We need the member that carries tank and batteries to the arm clamps of a spraying drone, and also forms one side wall of its electronics bay. 400 a year.

Datum: mid-length, mid-height, on the wall's bay-side face. Floor and deck are 62 mm apart. At each end an arm clamp's flat face meets the wall plane 187 mm from the middle, turned 54° outward. It has an M4 thread 7.8 mm beyond that corner and 16 mm below mid-height.

Two M5 tank screws pass down through the floor into the tank's bosses at ±75 mm, 7 mm inside the bay. In line with them the floor has holes for 3 mm rivets at ±25, ±125 and ±175 mm. The hatch and deck are screwed down with M3 at ±38, ±114 and ±166 mm, 14 mm outside the bay. Cross walls join at ±109 mm, with fixings 18 mm above and below mid-height.

Worst load is 140 N, in a hard pull-up. Spray mist reaches the outer side.

The part has to be a beam, a wall and two shelves at once, and a folded Z does all three. It is laser cut from 1 mm 5052-H32 and bent; at 400 a year that needs no special tooling.

The lower flange reaches 15 mm into the bay and lies on the floor, where it takes the tank screws and a row of 3.1 mm rivet holes. The upper ledge reaches 19 mm outward under the deck, with 4.2 mm holes for M3 clinch nuts, so the hatch can be opened from above. Both are 360 mm long.

A 22 mm high tab at each end is bent 54° to lie flat on the arm clamp and takes one M4 screw.

Taking all 140 N at mid-span over 374 mm gives 13.1 N m. The flat web alone, 57 x 1 mm, has a section modulus of 541 mm³, so the stress is 24 MPa against a yield of about 190.

CAD program (build123d, mm):

```python
"""Spar. A Z section: the tank hangs on its flange, the hatch is screwed to its ledge. y points up, z out of the bay."""

import math
from build123d import *

ARM_ANGLE = 36  # from the cross axis
ROOT_Y = 135  # the arms' axes cross the centre line here; places along an arm count from this point
SHEET = 1
SPAR_X, BULKHEAD_Y, WEB_BEND = 138, 100, 1.5  # the sizes below count from these inner faces of the webs
FLANGE_W = 15
LEDGE_W = 19
LEDGE_SCREW = 14
SPAR_FLANGE_L, SPAR_RIVETS, SPAR_NUTS = 360, (25, 125, 175), (38, 166)
TAB_Z, TAB_H, TAB_END = 16, 22, 6  # a tab at each end of a spar is screwed to an arm block, so far below the arm's axis
RIVET_AT = 9
RIVET_Z = 18
RIVET_HOLE = 3.1
BLOCK_W = 78
BLOCK_H = 62
BLOCK_R = (70, 150)
BOSS_AT = (131, 75)
CLEAR = {2: 2.4, 3: 3.4, 4: 4.5, 5: 5.5, 6: 6.4}
CLINCH = {3: (4.2, 6.3, 1.5), 4: (5.4, 7.9, 2)}  # self-clinching nuts: shank, body, height
COS, SIN = math.cos(math.radians(ARM_ANGLE)), math.sin(math.radians(ARM_ANGLE))
WEB_SETBACK = WEB_BEND + SHEET
FLIP = Rot(180, 0, 0)
ALONG = Location(Plane.YZ)  # turns a sketch to face along x, where a bend starts
QUARTERS = ((1, -1), (1, 1), (-1, 1), (-1, -1))


def four(x, y):
    return [(sx * x, sy * y) for sx, sy in QUARTERS]


def both(values):
    return [s * v for v in values for s in (-1, 1)]


def spot(place, x=0, y=0, z=0):
    return (place * Pos(x, y, z)).position


SPAR_SCREWS = both([SPAR_NUTS[0], BULKHEAD_Y + LEDGE_SCREW, SPAR_NUTS[1]])  # along a ledge; the last two lie beyond the hatch


def holes(d, points):
    with BuildSketch() as sketch:
        with Locations(*points):
            Circle(d / 2)
    return sketch.sketch


def flange_leg(width, length, *rows):
    """The flat of a flange, from the end of its bend along x; each row of holes is (diameter, x, places along the bend)."""
    with BuildSketch() as leg:
        Rectangle(width, length, align=(Align.MIN, Align.CENTER))
        for d, x, along in rows:
            add(holes(d, [(x, y) for y in along]), mode=Mode.SUBTRACT)
    return leg.sketch


def fold_up(x, y, turn):
    return Pos(x, y, SHEET) * Rot(0, 0, turn) * FLIP


WEB_EDGE = BLOCK_H / 2 - WEB_SETBACK
TAB_ANGLE, SPAR_CORNER = 90 - ARM_ANGLE, ROOT_Y + (SPAR_X * SIN - BLOCK_W / 2) / COS  # the web meets the plane of a block's end here
TAB_SETBACK = WEB_SETBACK * math.tan(math.radians(TAB_ANGLE / 2))
TAB_SCREW = BLOCK_R[1] - SPAR_X * COS - (SPAR_CORNER - ROOT_Y) * SIN - TAB_SETBACK


def spar_web():
    with BuildSketch() as web:
        Rectangle(2 * (SPAR_CORNER - TAB_SETBACK), 2 * WEB_EDGE)
        add(holes(RIVET_HOLE, four(BULKHEAD_Y + RIVET_AT, RIVET_Z)), mode=Mode.SUBTRACT)
    return web.sketch


def spar_flanges():
    row, end = SPAR_X - WEB_BEND - BOSS_AT[0], SPAR_CORNER - TAB_SETBACK
    flange = flange_leg(FLANGE_W - WEB_BEND, SPAR_FLANGE_L, (RIVET_HOLE, row, both(SPAR_RIVETS)), (CLEAR[5], row, both(BOSS_AT[1:])))
    ledge = flange_leg(LEDGE_W - WEB_SETBACK, SPAR_FLANGE_L, (CLINCH[3][0], LEDGE_SCREW - WEB_SETBACK, SPAR_SCREWS))
    tab = flange_leg(TAB_SCREW + TAB_END, TAB_H, (CLEAR[4], TAB_SCREW, [0]))
    return [(fold_up(end, -TAB_Z, 0), TAB_H, TAB_ANGLE, tab), (fold_up(-end, -TAB_Z, 180), TAB_H, TAB_ANGLE, tab),
            (Pos(0, -WEB_EDGE) * Rot(0, 0, -90), SPAR_FLANGE_L, 90, flange), (fold_up(0, WEB_EDGE, 90), SPAR_FLANGE_L, 90, ledge)]


web = spar_web()
radius = WEB_BEND
flanges = spar_flanges()

with BuildPart() as piece:
    extrude(web, amount=SHEET)
    for place, length, angle, leg in flanges:
        with BuildSketch(Plane(place * ALONG)):
            Rectangle(length, SHEET, align=(Align.CENTER, Align.MIN))
        revolve(axis=Axis(spot(place, z=-radius), spot(place, y=1) - spot(place)), revolution_arc=angle)
        extrude(place * Pos(0, 0, -radius) * Rot(0, angle, 0) * Pos(0, 0, radius) * leg, amount=SHEET)

result = piece.part
```
